Between the sitter's calves, the leg rest of a massage chair needs a soft wall that backs up an air cushion on each side. With x from the middle, y up the shin and z forward from the knee axis (mm), it stands on a flat plastic tray at z = 37, from y = −290 to 22; the cushions fixed to its sides are 44 mm thick, reach from y = −296 to 66 and up to z = 212, and must leave each leg's lane free from x = 82 outward. The cushions fill to 45 kPa, skin and clothing rub on the top edge, and 2,000 are needed a year.

The lanes settle the thickness: 82 − 44 leaves 38 mm on each side of the middle, so the divider is 76 mm thick. It is foam, moulded into its cover, so that a knee or shin that strikes the top edge meets something soft.

Its outline follows the cushions but stays inside them at the top and front, up to about z = 194. The filled cushions therefore stand over the edge, and the legs touch them first. Toward the knee the top slopes down and rounds over, where the leg bends.

It is built like a boxed cushion, with a band all round and a face on each side. Each face stands 2 mm proud, set 5 mm in from the outline behind the piped edge, and gives the air cushion a flat bed for its glue. The band narrows slightly from the middle to both sides, so the mould can part there.

CAD program (CadQuery, mm):

```python
"""Calf divider, drawn in side view: X runs up the shin (the brief's y), Y forward (its z) and Z sideways from the middle (its x)."""

import math
import cadquery as cq

PIPING, SEAM_WIDE = 2, 3  # a pad's piped seam: half its height, and how far it stands out
CALF_WALL = [(24, 37, 2), (54, 56, 30), (50, 150, 90), (-40, 190, 160), (-292, 194, 45), (-288, 37, 2)]
DIVIDER_THICK = 76


def outline(corners, z=0, inset=0):
    """The closed wire through rounded corners at height z, drawn in by inset. A radius that finds no room shrinks."""
    count, points = len(corners), [cq.Vector(x, y, z) for x, y, _ in corners]
    ways = [(points[(k + 1) % count] - points[k]).normalized() for k in range(count)]
    turns = [ways[k - 1].getAngle(ways[k]) for k in range(count)]
    tans = [math.tan(t / 2) for t in turns]

    def fitted(places, radii):
        room = [0.97 * (places[(k + 1) % count] - places[k]).Length / (radii[k] * tans[k] + radii[(k + 1) % count] * tans[(k + 1) % count])
                for k in range(count)]
        return [r * min(1, room[k - 1], room[k]) for k, r in enumerate(radii)]

    radii = fitted(points, [r for _, _, r in corners])
    points = [p + cq.Vector(0, 0, 1).cross(ways[k - 1] + ways[k]) * (inset / (1 + math.cos(turns[k]))) for k, p in enumerate(points)]
    radii = fitted(points, [max(r - inset, r / 4) for r in radii])
    ends = [(p - ways[k - 1] * (radii[k] * tans[k]), p + ways[k] * (radii[k] * tans[k])) for k, p in enumerate(points)]
    edges = []
    for k, (start, end) in enumerate(ends):
        edges.append(cq.Edge.makeTangentArc(start, ways[k - 1], end))
        edges.append(cq.Edge.makeLine(end, ends[(k + 1) % count][0]))
    return cq.Wire.assembleEdges(edges)


def stack(corners, levels):
    """A ruled loft through one outline at levels (z, inset)."""
    return cq.Workplane(obj=cq.Solid.makeLoft([outline(corners, z, inset) for z, inset in levels], True))


def prism(corners, z0, z1, inset, draft):
    """An outline from z0 to z1, narrowing toward z1 by its draft."""
    return stack(corners, [(z0, inset), (z1, inset + (z1 - z0) * math.tan(math.radians(draft)))])


def bolstered(corners, thick):
    """A boxed pad: a band, and two faces that are sewn in behind its piped edges."""
    seam = thick / 2 - PIPING
    return (
        stack(corners, [(0, 0), (seam - 1.5, 0.7), (seam, 2)])
        .union(prism(corners, seam, thick / 2, 2 + SEAM_WIDE, 30))
        .mirror("XY", union=True)
    )


result = bolstered(CALF_WALL, DIVIDER_THICK)
```
